This cover keeps rain and spray drift off the electronics on top of a drone's hub. Heights are from the hub's top plate, and positions from its centre.
- The plate has twelve sides: six of 68 mm, 320 mm apart across the hub, joined by six of 101 mm.
- A foam strip, 5 mm wide and 4 mm thick, runs round the plate's edge. It seals when squeezed by about 1 mm.
- Four posts with M3 threads stand at x = ±69.3, y = ±40 mm; their tops are at 53 mm. Under each screw's head goes an EPDM sealing washer, 7 mm across and 1 mm thick.
- Inside are a deck of 158 x 100 mm, with its top at 13 mm, and two aerials at x = 52, y = ±16 mm that reach 48 mm.
- It must let radio through, stand years of sun and be easy to see in the air.
- It comes off with a hand key.
- Yearly need: 300.

For 300 covers a year, a vacuum-forming tool is enough; an injection mould of this size would be hard to pay off. ASA stands sunlight, lets radio through and can be had in bright yellow. The wall is 1.3 mm.

The sheet is drawn over a raised tool, so the inside, which meets the posts, is the accurate side. The skirt leans inward by 2 mm in 16 mm, which lets it off the tool, and the corners are rounded at 10 mm.

The rim follows the plate's twelve sides, a little under 2 mm inside its edge, and so lands on the foam strip. The flat crown rests on the posts at 53 mm. From there the cover reaches down 50.1 mm inside, to 2.9 mm above the plate, which squeezes the foam by 1.1 mm.

Four 3.4 mm holes take the screws, and the washers under their heads keep rain out of them. Two low ridges rise up to 7 mm above the crown.

The part in FreeCAD (millimetres):

```python
"""Canopy. z = 0 is its rim, 2.9 mm above the hub's top plate."""

import math
import FreeCAD as App
import Part
from FreeCAD import Vector

ARM_ANGLES = range(0, 360, 60)
PLATE, HUB_FLOOR, HUB_GAP = 3, 620, 70
HUB_ROOF = HUB_FLOOR + HUB_GAP
HUB_TOP = HUB_ROOF + PLATE
HUB_FLAT = 160
HUB_FLAT_W = 68
SPACER_R = 80
DECK_LIFT = 10
POST = 40
DECK_TOP = HUB_TOP + DECK_LIFT + PLATE
CANOPY_WALL, CANOPY_ROUND = 1.3, 10
SEAL_T = 4
SEAL_SQUEEZE = 1.1
CANOPY_RIM = HUB_TOP + SEAL_T - SEAL_SQUEEZE
CANOPY_H = DECK_TOP + POST + CANOPY_WALL - CANOPY_RIM
CANOPY_SKIRT = ((-10, 0.5), (6, 2.5))  # height, and how far it stands inside the hub's outline
CANOPY_CROWN = ((74, -48), (88, 0), (82, 104), (44, 126))
CANOPY_RIDGE = ((83, 94, 7), (84, 4, -3), (70, 104, -4), (90, 96, -9))  # one on each side; heights from the crown
CLEAR = {3: 3.4, 4: 4.5}
Z = Vector(0, 0, 1)


def tan(angle):
    return math.tan(math.radians(angle))


def polar(r, angle):
    return (r * math.cos(math.radians(angle)), r * math.sin(math.radians(angle)))


def circle_of(pcd, count=4, start=45):
    return [polar(pcd / 2, start + 360 * k / count) for k in range(count)]


def convex_polyhedron(points):
    """The convex hull of the points, with one face for each of its planes."""
    planes = {}
    count = len(points)
    for i in range(count):
        for j in range(i + 1, count):
            for k in range(j + 1, count):
                normal = (points[j] - points[i]).cross(points[k] - points[i])
                if normal.Length < 1e-6:
                    continue
                normal.normalize()
                heights = [(p - points[i]).dot(normal) for p in points]
                if min(heights) < -1e-6 and max(heights) > 1e-6:
                    continue
                planes[tuple(n for n, h in enumerate(heights) if abs(h) <= 1e-6)] = normal

    faces = []
    for corners, normal in planes.items():
        ring = [points[n] for n in corners]
        centre = Vector(0, 0, 0)
        for p in ring:
            centre = centre + p
        centre = centre * (1 / len(ring))
        u = ring[0] - centre
        v = normal.cross(u)
        ring.sort(key=lambda p: math.atan2((p - centre).dot(v), (p - centre).dot(u)))
        faces.append(Part.Face(Part.makePolygon(ring + [ring[0]])))
    return Part.Solid(Part.Shell(faces))


def faceted(half, radius, sides=(1, -1)):
    """A faceted body, on one side of x or on both, whose skin lies at the radius round the given corners."""
    body = convex_polyhedron([Vector(s * x, y, z) for x, y, z in half for s in sides])
    rounded = body.makeOffsetShape(radius, 1e-4, inter=True, join=0)
    return Part.Solid(rounded.Shells[0])


SPACERS = circle_of(2 * SPACER_R, 6, 30)
POSTS = [(x, y) for x, y in SPACERS if abs(x) > 1]


def hub_corners(inset=0):
    corners = []
    for a in ARM_ANGLES:
        for s in (-1, 1):
            p = App.Rotation(Z, a).multVec(Vector(HUB_FLAT - inset, s * (HUB_FLAT_W / 2 - inset * tan(15)), 0))
            corners.append((p.x, p.y))
    return corners


def canopy_body(wall=0):
    skirt = [(x, y, z) for z, inset in CANOPY_SKIRT for x, y in hub_corners(CANOPY_ROUND + inset) if x > 0]
    crown = CANOPY_H - CANOPY_ROUND
    body = faceted(skirt + [(x, y, crown) for x, y in CANOPY_CROWN], CANOPY_ROUND - wall)
    for side in (1, -1):
        ridge = faceted([(x, y, crown + z) for x, y, z in CANOPY_RIDGE], CANOPY_ROUND - wall, [side])
        body = body.fuse(ridge).removeSplitter()
    return body


CANOPY_HOLES = [
    Part.makeCylinder(CLEAR[3] / 2, CANOPY_WALL, Vector(x, y, CANOPY_H), -Z)
    for x, y in POSTS
]

canopy = canopy_body().cut(canopy_body(CANOPY_WALL))
canopy = canopy.common(Part.makeBox(400, 400, 100, Vector(-200, -200, 0)))
canopy = canopy.cut(CANOPY_HOLES)

result = canopy.removeSplitter()
Part.show(result)
```
